- Protects a small circuit board on the outside of a walker's hip joint, where clothing and hands brush past.
- Mounting face: flat, with two M3 threads 42 mm apart. This face is the datum.
- Board: 50 × 36 × 1.6 mm, held 4 mm off the face on loose spacers over the same two threads. It must not rattle.
- Parts and plugs rise up to 9 mm above the board.
- Two leads, 3 and 4 mm thick, plug in at one long edge, 6.2 mm to one side of the middle and 10.8 mm to the other. A tug must not reach the plugs.
- Wiped with disinfectant. 40 a year.

Forty small covers a year don't pay for a mould, and this one has posts standing out sideways from its wall. Printing it from PA12 powder needs neither a tool nor supports.

The shell is 57 × 43 mm with 2 mm walls, 1.5 mm clear of the board all round and 9.9 mm above it. Two 7 mm pillars come down from the roof onto the board at the screw holes, so one pair of long M3 screws holds case, board and spacers together. The rim stops 0.5 mm short of the mounting face. The screws then press the pillars on the board and not the rim on the plate, and nothing rattles.

A notch 36 mm wide lets both leads in. Over each lead a 5 × 4 mm post with a wider head stands out of the wall. A cable tie round post and lead takes the tug before it reaches the plug. The outer edges of the roof are rounded by 2 mm for clothing.

CAD program (CadQuery, mm):

```python
"""Board case."""

import cadquery as cq

SIDES = (-1, 1)  # left, right
CLEAR = {3: 3.4, 4: 4.5, 5: 5.5, 6: 6.6, 8: 9, 10: 11, 12: 13}
SENSOR_HOLES = 21
BOARD_T = 1.6
SENSOR_PLUGS = {"sensor": (-6.2, -11.75), "bus": (10.8, -11.75), "onward": (2, 11.75), "branch": (-9.5, 11.75)}  # JST PH, with their mouths at the edges
SHELL_T = 2
CASE = (57, 43, 17.5)
BOARD_SPACER = 4

TIE_POSTS, TIE_POST, TIE_Z = [SENSOR_PLUGS[name][0] for name in ("sensor", "bus")], (5, 9, 4), BOARD_SPACER + BOARD_T + 4.6


def make_board_case():
    """Its two pillars press the board on its spacers; the leads come in through the notch, each tied to a post."""
    (u, v, h), seat = CASE, BOARD_SPACER + BOARD_T
    case = (
        cq.Workplane("XY", origin=(0, 0, 0.5))
        .rect(u, v)
        .extrude(h - 0.5)
        .edges("|Z")
        .fillet(4)
        .faces(">Z")
        .edges()
        .fillet(2)
    )
    cavity = (
        cq.Workplane("XY")
        .rect(u - 2 * SHELL_T, v - 2 * SHELL_T)
        .extrude(h - SHELL_T)
        .edges("|Z")
        .fillet(2)
    )
    notch = cq.Workplane("XY").center(0, -v / 2).rect(36, v).extrude(seat + 7)
    case = case.cut(cavity).cut(notch)

    (w, length, t), root = TIE_POST, SHELL_T - v / 2
    ties = cq.Workplane("XY", origin=(0, 0, TIE_Z))
    posts = ties.pushPoints([(x, root - length / 2) for x in TIE_POSTS]).rect(w, length).extrude(t)
    heads = ties.pushPoints([(x, root - length - 1) for x in TIE_POSTS]).rect(w + 3, 2).extrude(t)
    case = case.union(posts).union(heads)

    holes = [(s * SENSOR_HOLES, 0) for s in SIDES]
    pillars = cq.Workplane("XY", origin=(0, 0, seat)).pushPoints(holes).circle(7 / 2).extrude(h - seat)
    drills = cq.Workplane("XY").pushPoints(holes).circle(CLEAR[3] / 2).extrude(h)
    return case.union(pillars).cut(drills)


result = make_board_case()
```
